Clamp the end of a fibre cable onto its metal anchor, yarn and jacket both. Positions run rearward from the anchor's rear flange, x=0; mm.
- Barb: Ø3.8 until x=3.6, with shallow grooves. The aramid yarn lies on it, 0.05 thick once pressed.
- Stem: Ø2.5, x=4.6–7.6, with a cone from the barb. The cable's jacket is pushed over it, 0.35 thick once pressed.
- Pull: 90 N, from yarn to anchor.
- A rubber boot slides over the finished joint; keep it under Ø5.
- The part goes on over loose yarn, and must hold its clamped shape from 0 to 85 °C.
- Made 200,000 times a year.

Copper is soft enough to close in one squeeze and stay there, so the ring is a length of copper tube, sawn and deburred, with a 0.3 mm wall.

Crimped, it has two diameters. Over the barb its bore is 3.9 mm, which presses the yarn into the grooves and carries the pull. From x=3.8 to x=4.6 it necks down to a 3.2 mm bore, which holds the jacket on the stem. One ring thus does both clamps, and its shoulder follows the anchor's cone.

It starts 0.4 mm behind the flange and ends level with the stem, 7.2 mm in all. The largest outside diameter is 4.5 mm, so the boot passes over it. How firmly the yarn holds at 90 N has to be tested on crimped samples.

The part in CadQuery (millimetres):

```python
"""Crimp ring. The rear face of the anchor's flange, x=0 in the brief, lies at x = BARB_X = 64.4 here."""

import cadquery as cq

GAP = 0.2
RIB_T = 1.4
ANCHOR_X = 62.5
FLANGE_T = 1.05
RIB_PLAY = 0.15
BARB_X = ANCHOR_X + RIB_T / 2 + RIB_PLAY + FLANGE_T
BARB_L = 3.6
BARB_D = 3.8
STEM_X = BARB_X + BARB_L + 1
STEM_L = 3
STEM_D = 2.5
STEM_END = STEM_X + STEM_L
RING_X, RING_WALL, YARN_T, JACKET_T = BARB_X + 0.4, 0.3, 0.05, 0.35  # yarn and jacket as crimped


def ring_line(wall):
    """The crimped ring's bore, grown by wall: over the yarn on the barb, then necked down over the jacket on the stem."""
    wide, narrow = BARB_D / 2 + YARN_T + wall, STEM_D / 2 + JACKET_T + wall
    return [(RING_X, wide), (BARB_X + BARB_L + GAP, wide), (STEM_X, narrow), (STEM_END, narrow)]


# without the yarn and the jacket that it clamps
ring = (
    cq.Workplane("XY")
    .polyline(ring_line(0) + ring_line(RING_WALL)[::-1])
    .close()
    .revolve(360, (0, 0, 0), (1, 0, 0))
)

result = ring
```
